You are joining a robot's upper-arm tube to the motor module that turns it. The joint sees up to 30 N m in bending and 30 N m in twist, the modules' peak torque. One is made a year.

Origin: the centre of the module's output face, z pointing away from the tube. The module is 75 mm across. It has a 20 mm spigot, 2 mm high, a slot for a 4 mm dowel at x = 27, y = 0, and six M4 threads on a 54 mm circle, two of them at x = 0. A flat cable with a 13 x 6 mm plug comes out of the spigot's middle and goes on down the tube.

The tube is 25 mm (x) by 50 mm (y), with 3.5 mm corners, and ends at z = −18. It is glued in, and two M5 bolts cross it from the +x side at y = ±12, z = −30. A small cover sits on a flat at x = 18, with M3 screws at y = ±20, z = −20.5.

A round, centred face must meet a deep rectangular pocket squarely, so I mill the socket from solid 6061.

The pocket takes 24 mm of tube with 0.2 mm a side for epoxy. The bolts pass clear through the near wall and tube, and thread into the far wall, so no nuts stick out.

The module's two threads at x = 0 lie over the tube's narrow sides, so I use the other four. Across their closer spacing, 27 mm, 30 N m pulls 1,111 N on a pair, about 556 N a screw. If the pressed dowel took all the twist alone, it would see 30 / 0.027 = 1,111 N, or 88 MPa in shear.

The 75 mm flange is 8 mm thick. Below it the body narrows to 36 by 58 mm at its end, 42 mm down: stepped on the +x side for the cover's flat, sloped on the other. A 20 mm bore centres the spigot and lets the cable's plug through.

The part in build123d (millimetres):

```python
"""Arm socket."""

import math
from functools import cache
from build123d import *

CLEAR = {2.5: 2.9, 3: 3.4, 4: 4.5, 5: 5.5, 6: 6.6}
COUNTERBORE = {2.5: 5.2, 3: 6.5, 4: 8, 5: 9.2}
LEAD_IN = 0.4
PRESS = 0.02
PILOT_DEPTH = 2.4
DOWN, UP = Rot(0, 0, 0), Rot(180, 0, 0)
MINUS_X = Rot(0, 90, 0)
QUARTER = Rot(0, 0, 90)
SIDES = (1, -1)
HANGING = (Align.CENTER, Align.CENTER, Align.MAX)
AXES = {"x": (1, 0, 0), "y": (0, 1, 0), "z": (0, 0, 1)}
CUT, KEEP = Mode.SUBTRACT, Mode.INTERSECT


def seats(way, *points):
    """Screw seats at these points, all pointing one way."""
    return [Pos(*p) * way for p in points]


def ring(seat, circle, count, start=0):
    """Seats evenly round a bolt circle."""
    return [seat * Rot(0, 0, start + 360 * k / count) * Pos(circle / 2, 0, 0) for k in range(count)]


def on(frames, pattern):
    """A pattern repeated on one frame or several."""
    return [f * p for f in (frames if isinstance(frames, list) else [frames]) for p in pattern]


def past(pattern, distance):
    """A pattern moved on along its shanks."""
    return [p * Pos(0, 0, -distance) for p in pattern]


LARGE = (75, 60, 54, 4)
CABLE_BORE = 20
BOND_GAP = 0.2
LINK_T = 8
ARM_TUBE = (25, 50)
ARM_TUBE_R = 3.5
SOCKET_W = 36
SOCKET_DEPTH = 24
SOCKET_L = 42
TUBE_BOLT_Y = 12


def dowel_seat(size):
    """On a module's face, between two of its screws."""
    return Pos(size[2] / 2, 0, 0)


a3_output_screws = [p for p in ring(Pos(0, 0, -4) * UP, LARGE[2], 6, 30) if abs(p.position.X) > 1]
socket_bolts = seats(MINUS_X, *[(SOCKET_W / 2, s * TUBE_BOLT_Y, SOCKET_DEPTH / 2 - SOCKET_L) for s in SIDES])
SOCKET_COVER = Pos(SOCKET_W / 2, 0, -25.5) * MINUS_X * QUARTER
socket_cover_screws = seats(DOWN, *[(s * 20, 5, 4) for s in SIDES])


def outline(corners):
    """A closed sketch through corners (u, v), or (u, v, radius) where they are rounded."""
    with BuildSketch() as sketch:
        Polygon(*[c[:2] for c in corners], align=None)
        for u, v, radius in (c for c in corners if len(c) == 3):
            fillet(sketch.vertices().sort_by_distance((u, v, 0))[0], radius)
    return sketch.sketch


def both(half):
    """The corners of a symmetric outline, from those of its right half. Points on a straight middle stretch drop out."""
    ends = [c for c, nearby in ((half[0], half[1]), (half[-1], half[-2])) if c[0] == 0 and c[1] == nearby[1]]
    half = [c for c in half if c not in ends]
    return half + [(-c[0], *c[1:]) for c in reversed(half) if c[0]]


def panel(u0, u1, v0, v1, radius=0):
    """A rectangular sketch."""
    return outline([(u, v, radius) if radius else (u, v) for u, v in ((u0, v0), (u1, v0), (u1, v1), (u0, v1))])


def plane(axis, at):
    """The sketch plane across an axis: (y, z) across x, (x, z) across y, (x, y) across z."""
    return {"x": Plane.YZ.offset(at), "y": Plane.XZ.offset(-at), "z": Plane.XY.offset(at)}[axis]


def prism(axis, start, end, sketch, mode=Mode.ADD):
    extrude(plane(axis, start) * sketch, amount=end - start, dir=AXES[axis], mode=mode)


def rod(axis, start, end, d, at=(0, 0), mode=Mode.ADD):
    with BuildSketch() as sketch:
        with Locations(at):
            Circle(d / 2)
    prism(axis, start, end, sketch.sketch, mode)


def drill(pattern, d, depth, start=0, mode=CUT):
    """A round hole along each shank of a pattern; with Mode.ADD, a boss."""
    with Locations(*past(pattern, start)):
        Cylinder(d / 2, depth, align=HANGING, mode=mode)


def counterbore(pattern, d, grip, reach):
    """A clearance hole under each seat, and room for the head above it."""
    drill(pattern, CLEAR[d], grip)
    drill(pattern, COUNTERBORE[d], reach, -reach)


def pocket(mouth, floor, sketch):
    """A pocket along z with a lead-in round its mouth."""
    prism("z", min(mouth, floor), max(mouth, floor), sketch, CUT)
    extrude(plane("z", mouth + math.copysign(LEAD_IN, floor - mouth)) * sketch, amount=LEAD_IN, dir=(0, 0, mouth - floor), taper=-45, mode=CUT)


def pilot_seat(face, d, depth=PILOT_DEPTH):
    """A bored seat for a spigot, with its lead-in."""
    drill([face], d, depth)
    with Locations(face):
        Cone(d / 2 - LEAD_IN, d / 2 + LEAD_IN, 2 * LEAD_IN, align=HANGING, mode=CUT)


def flange(face, size, pilot, depth, dowel_depth):
    """Centres a module by its spigot, and clocks it by a pressed dowel."""
    pilot_seat(face, pilot, depth)
    drill([face * dowel_seat(size)], size[3] - PRESS, dowel_depth)


def tube_outline(more=0.0):
    return panel(-ARM_TUBE[0] / 2 - more, ARM_TUBE[0] / 2 + more, -ARM_TUBE[1] / 2 - more, ARM_TUBE[1] / 2 + more, ARM_TUBE_R + more)


@cache
def make_arm_socket():
    """Narrows from the module's output to the upper arm's tube."""
    radius, half = LARGE[0] / 2, SOCKET_W / 2
    with BuildPart() as p:
        rod("z", -SOCKET_L, 0, LARGE[0])
        prism("y", -radius, radius, outline([(radius + 1, 0), (radius + 1, -LINK_T), (half, -LINK_T), (half, -SOCKET_L), (-half, -SOCKET_L), (-radius - 1, -LINK_T), (-radius - 1, 0)]), KEEP)
        prism("x", -radius, radius, outline(both([(radius + 1, 0), (radius + 1, -LINK_T), (29, -SOCKET_L)])), KEEP)
        pocket(-SOCKET_L, SOCKET_DEPTH - SOCKET_L, tube_outline(BOND_GAP))
        flange(DOWN, LARGE, CABLE_BORE, SOCKET_L - SOCKET_DEPTH, LINK_T)
        counterbore(a3_output_screws, 4, 4, SOCKET_L)
        drill(socket_bolts, CLEAR[5], half)
        drill(socket_bolts, 5, radius, half)
        drill(on(SOCKET_COVER, socket_cover_screws), 3, half, 4)
    return p.part


result = make_arm_socket()
```
